Grippers bolt onto this part, the last link of a robot arm. It turns with the sixth axis.

Depths count back from the tool face.

1. Grippers have eight M4 screws on a 56 mm circle, 45 degrees apart, and a 4 mm dowel on the same circle, midway between two of them.
2. The inner ring of the axis's bearing, 60 mm bore and 8 mm wide, has its front at 35 mm. The part must clamp it.
3. The hub of the driving gear fills that bore from 38 mm on. It is bored 48 mm and can be tapped.
4. A lip seal of 65 × 75 × 6 mm runs on the part between 9 and 15 mm.
5. Hoses pass through the middle and need at least 40 mm.
6. Peak torque is 30 N m. Coolant and chips reach the front.
7. 600 a year.

The seal sets the outside at 65 mm, and the gear's bore is carried on at 48 mm, so hoses meet no step. A wall of 8.5 mm is left for every hole. That calls for steel: 42CrMo4, turned, with the seal's track ground.

At the back a spigot enters the bearing by 2.7 mm and stops 0.3 mm short of the gear's hub. The shoulder therefore clamps the inner ring and not the hub. Six M3 screws run the full length into the gear. They hold 6 × 2.2 kN × 0.12 × 31 mm = 49 N m by friction, against 30.

These screws are turned 9 degrees off the gripper's grid, so that its dowel can't drop into one of them. There is none at 9 degrees itself, where the counterbore would break into the dowel hole.

The weak spot is the 0.65 mm of metal between the M3 counterbores and the bore, and less still at the bore's chamfer.

The model, in build123d:

```python
"""Tool flange.

z counts forward from the spigot's back end, and the tool face lies at z = 37.7.
NOSE_LENGTH, J6_BEARING_AT and FLANGE_AT count forward from the wrist's centre, 100 mm behind the tool face.
"""

import math
from typing import NamedTuple
from build123d import *

FRONT = Vector(1, 0, 0)
LEFT = Vector(0, 1, 0)
UP = Vector(0, 0, 1)
ORIGIN = Vector(0, 0, 0)
NOSE_LENGTH = 100
LEAD_IN = 0.5  # chamfer on seats and shaft ends
POINT = 0.5 / math.tan(math.radians(59))  # length of a drill's point, in diameters
PITCH = {3: 0.5, 4: 0.7, 5: 0.8, 6: 1, 8: 1.25, 10: 1.5, 12: 1.75}
CLEARANCE = {3: 3.4, 4: 4.5, 5: 5.5, 6: 6.6, 8: 9, 10: 11, 12: 13.5, 16: 18}
COUNTERBORE = {3: 5.9, 4: 7.5, 5: 9.5, 6: 11, 8: 14, 10: 18, 16: 33}
DOWEL, DOWEL_FIT = 4, 0.02  # a dowel is pressed into one piece and slides into the other
DOWEL_SLOT = (5, 7)  # length and depth of the slot that a dowel beside a pilot slides into


class Holes(NamedTuple):
    """Holes of one size. Their mouths lie at `at`, and `way` points out of the metal."""
    at: list
    way: Vector
    d: float
    depth: float
    thread: float = 0  # length of thread; d is then the thread's size
    pitch: float = 0
    sink: tuple = ()  # counterbore: diameter, depth
    end: str = "point"  # or through, flat
    reamed: bool = False
    lift: float = 0  # metal that stands above the mouths


class Seat(NamedTuple):
    """A stepped bore: (diameter, depth from the mouth, whether it is a fit) for each step."""
    at: Vector
    way: Vector
    steps: tuple
    cored: float = 0
    lift: float = 0


class Pocket(NamedTuple):
    """A milled floor at `at`, with an outline in the plane of that point."""
    at: Vector
    way: Vector
    outline: list
    lift: float
    root: float = 0  # radius between floor and wall


class Slot(NamedTuple):
    """A dowel's slot that points to a pilot: the pilot centres the part, and the slot's flanks only clock it."""
    at: Vector
    way: Vector
    pilot: Vector

    @property
    def frame(self):
        return plane(self.at, self.way, self.at - self.pilot)

    @property
    def outline(self):
        half, r = DOWEL_SLOT[0] / 2, (DOWEL + DOWEL_FIT) / 2
        return rectangle(-half, -r, half, r, r)


class Groove(NamedTuple):
    """A round groove in a face."""
    at: Vector
    way: Vector
    inner: float
    outer: float
    depth: float


class Round(NamedTuple):
    """A turned piece: (diameter, length) of each step from z = 0, outside and inside."""
    outer: tuple
    bore: tuple = ()

    @property
    def length(self):
        return sum(length for _, length in self.outer)


def plane(at, way, toward=None):
    return Plane(origin=at, x_dir=toward or (LEFT if abs(way.X) > 0.9 else FRONT - way * way.X), z_dir=way)


def on(at, way, toward=None, spin=0):
    return Location(plane(at, way, toward)) * Rot(0, 0, spin)


def spots(at, way, points):
    return [plane(at, way).from_local_coords(p) for p in points]


def ring(at, way, radius, count, start=0):
    angles = [math.radians(start + 360 * k / count) for k in range(count)]
    return spots(at, way, [(radius * math.cos(a), radius * math.sin(a)) for a in angles])


def tapped(at, way, size, thread, pitch=0, through=0, lift=0):
    pitch = pitch or PITCH[size]
    if through:
        return Holes(at, way, size, through, through, pitch, end="through", lift=lift)
    return Holes(at, way, size, math.ceil(thread + 3 * pitch), thread, pitch, lift=lift)


def clear(at, way, size, depth, sunk=0, lift=0):
    return Holes(at, way, CLEARANCE[size], depth, sink=(COUNTERBORE[size], sunk) if sunk else (), end="through", lift=lift)


def dowelled(at, way, depth, fit=0):
    return Holes(at, way, DOWEL + fit, depth, reamed=True)


def zero_mark(at, way):
    """One of two marks that line up across a joint at its zero, where the encoder is mastered."""
    return Holes([at], way, 3, 0.5, lift=1)


def core_drill(holes):
    return round((holes.d - holes.pitch) * 20) / 20


def rectangle(x0, y0, x1, y1, r=0):
    return [(x0, y0, r), (x1, y0, r), (x1, y1, r), (x0, y1, r)]


def corners(points):
    """Start, middle, end and signed radius of each corner of an outline of (x, y) or (x, y, radius)."""
    found = []
    for before, here, after in zip([points[-1], *points], points, [*points[1:], points[0]]):
        p, r = Vector(*here[:2]), here[2] if len(here) > 2 else 0
        u, v = (Vector(*before[:2]) - p).normalized(), (Vector(*after[:2]) - p).normalized()
        half = math.acos(max(-1, min(1, u.dot(v)))) / 2
        middle = p + (u + v).normalized() * (r / math.sin(half) - r) if r else p
        found.append((p + u * (r / math.tan(half)), middle, p + v * (r / math.tan(half)), math.copysign(r, v.cross(u).Z)))
    return found


def sketch(points, where=Plane.XY):
    turns, edges = corners(points), []
    for (start, middle, end, r), following in zip(turns, [*turns[1:], turns[0]]):
        if r:
            edges.append(Edge.make_three_point_arc(start, middle, end))
        if (following[0] - end).length > 1e-6:
            edges.append(Edge.make_line(end, following[0]))
    return where * Face(Wire(edges))


def spun(profile, at=ORIGIN, way=UP):
    """The solid of a profile of (radius, height) about an axis."""
    profile = [p for p, q in zip(profile, [*profile[1:], profile[0]]) if p != q]
    return Solid.revolve(sketch(profile, Plane.XZ), 360, Axis.Z).moved(on(at, way))


def hole_profile(holes):
    r, top, floor = holes.d / 2, holes.lift, -holes.depth
    wall = [(r, top)]
    if holes.sink:
        wall = [(holes.sink[0] / 2, top), (holes.sink[0] / 2, -holes.sink[1]), (r, -holes.sink[1])]
    if 0 < holes.thread < holes.depth:
        wall += [(r, -holes.thread), (core_drill(holes) / 2, -holes.thread)]
        r = core_drill(holes) / 2
    return [(0, top), *wall, (r, floor), (0, floor - 2 * r * POINT * (holes.end == "point"))]


def seat_profile(seat):
    wall, top = [], 0
    for d, depth, fit in seat.steps:
        mouth = d / 2 + LEAD_IN * fit
        wall += [(mouth, seat.lift)] * (not wall) + [(mouth, -top), (d / 2, -top - LEAD_IN * fit), (d / 2, -depth)]
        top = depth
    return [(0, seat.lift), *wall, (0, -top)]


def machine(*features):
    """Takes the machined features out of the part that is being built."""
    for feature in features:
        if isinstance(feature, Holes):
            cutters = [spun(hole_profile(feature), p, feature.way) for p in feature.at]
        elif isinstance(feature, Seat):
            cutters = [spun(seat_profile(feature), feature.at, feature.way)]
        elif isinstance(feature, Slot):
            cutters = [Solid.extrude(sketch(feature.outline, feature.frame), -feature.way * DOWEL_SLOT[1])]
        elif isinstance(feature, Groove):
            cutters = [spun(rectangle(feature.inner / 2, -feature.depth, feature.outer / 2, 0), feature.at, feature.way)]
        else:
            where = plane(feature.at, feature.way)
            outline = feature.outline if isinstance(feature, Pocket) else rectangle(0, 0, *tuple(where.to_local_coords(feature.to))[:2])
            cutters = [Solid.extrude(sketch(outline, where), feature.way * feature.lift)]
            if isinstance(feature, Pocket) and feature.root:
                cutters = [cutters[0].fillet(feature.root, cutters[0].faces().sort_by(Axis(ORIGIN, feature.way))[0].edges())]
        add(cutters, mode=Mode.SUBTRACT)


def stepped(steps, side):
    """(radius, z) along turned steps, with each outside corner chamfered; side is 1 outside and -1 in a bore."""
    points, z = [], 0
    for k, (d, length) in enumerate(steps):
        for level, way, other in ((z, 1, k - 1), (z + length, -1, k + 1)):
            ledge = side * (d - steps[other][0]) / 2 if 0 <= other < len(steps) else 1
            edge = min(LEAD_IN, ledge / 2, length / 4)
            points += [(d / 2 - side * edge, level), (d / 2, level + way * edge)][::way] if ledge > 0 else [(d / 2, level)]
        z += length
    return points


def turn(piece):
    inner = stepped(piece.bore, -1)[::-1] if piece.bore else [(0, piece.length), (0, 0)]
    revolve(sketch([*stepped(piece.outer, 1), *inner], Plane.XZ), Axis.Z)


J6_BEARING = (60, 76, 8)
J6_SEAL = (65, 75, 6)


def slip(bearing):
    """The seat that an inner ring slides onto."""
    return bearing[0] - 0.01


WRIST_BORE = 48
J6_BEARING_AT = 57
FLANGE_AT = 62.3
TOOL_FLANGE = Round(((slip(J6_BEARING), J6_BEARING_AT + J6_BEARING[2] - FLANGE_AT), (J6_SEAL[0], NOSE_LENGTH - J6_BEARING_AT - J6_BEARING[2])), ((WRIST_BORE, NOSE_LENGTH - FLANGE_AT),))
TOOL_CIRCLE, FLANGE_SCREW_RADIUS = 56, 27.6
TOOL_HOLES = tapped(ring(UP * TOOL_FLANGE.length, UP, TOOL_CIRCLE / 2, 8, 22.5), UP, 4, 8)
TOOL_DOWEL = dowelled(ring(UP * TOOL_FLANGE.length, UP, TOOL_CIRCLE / 2, 1), UP, 7)
FLANGE_MARK = zero_mark(Vector(J6_SEAL[0] / 2, 0, TOOL_FLANGE.length - 3.5), FRONT)
FLANGE_SCREWS = [p for k, p in enumerate(ring(ORIGIN, UP, FLANGE_SCREW_RADIUS, 8, 9)) if k % 4]  # off the tool's grid, so that its dowel enters none
FLANGE_HOLES = clear([p + UP * TOOL_FLANGE.length for p in FLANGE_SCREWS], UP, 3, TOOL_FLANGE.length, 8)


def turned_piece(piece, *features):
    with BuildPart() as part:
        turn(piece)
        machine(*features)
    return part.part


result = turned_piece(TOOL_FLANGE, TOOL_HOLES, TOOL_DOWEL, FLANGE_HOLES, FLANGE_MARK)
```
